Two shafts of a rate table each carry a motor at one end and need dead weight at the other: just under 6 kg on one, just under 2 kg on the second. We want one piece, stacked as often as needed, for both.

The stack stands on a ring-shaped steel face, 198 mm inside and 226 outside. This has eight M5 threads on a 212 circle, 15 degrees either side of each quarter. A cover with a 228.1 bore closes over it. Cables come in from one side, below on one shaft and at the side on the other, and need a third of the circle free. Keep the middle open to 175 mm for plugs.

After assembly the frame is trimmed by taking a little metal off the stack. Stacks may be 80 mm high at most on the first shaft and 27 on the second. 160 a year.

Only mass and outline count, so this is the cheapest dense plate: S235 mild steel, 12.7 mm thick, cut by laser, drilled and blackened.

It is a ring 226 outside and 180 inside, with 120 degrees cut away for the cables. Its mass is π/4 x (226² - 180²) x 2/3 x 12.7 mm³ of steel, or 0.97 kg with its holes. Six make 5.8 kg in a stack 76 mm high, and two make 1.9 kg in 25 mm. The outside stays 1 mm clear of the cover.

Four 5.5 mm holes lie at ±75 and ±165 degrees from the middle of the gap. They meet the face's threads in any of four quarter turns, so the same plate serves with its gap downward or sideways. One set of long screws clamps the whole stack. For trimming, the top plate alone is drilled, and it can be replaced if too much comes off.

CAD program (CadQuery, mm):

```python
"""Balance plate."""

import math
import cadquery as cq

BALANCE_PLATE, BALANCE_GAP, BALANCE_SCREW_R = (180, 226, 12.7), 120, 106  # the gap, in degrees, lets the cables in
CLEARANCE = {3: 3.4, 4: 4.5, 5: 5.5, 6: 6.6, 8: 9, 12: 13.5}


def polar(r, angle):
    return r * math.cos(math.radians(angle)), r * math.sin(math.radians(angle))


BALANCE_ANGLES = [square + off for square in range(0, 360, 90) for off in (15, 75)]
BALANCE_HOLES = [polar(BALANCE_SCREW_R, side * a) for a in BALANCE_ANGLES[1:4:2] for side in (1, -1)]

bore, outside, t = BALANCE_PLATE
gap = (
    cq.Workplane("XY")
    .polyline([(0, 0), polar(2 * outside, -BALANCE_GAP / 2), polar(2 * outside, BALANCE_GAP / 2)])
    .close()
    .extrude(t)
)
plate = (
    cq.Workplane("XY")
    .circle(outside / 2)
    .circle(bore / 2)
    .extrude(t)
    .cut(gap)
    .faces(">Z")
    .workplane(origin=(0, 0, t))
    .pushPoints(BALANCE_HOLES)
    .hole(CLEARANCE[5])
)

result = plate
```
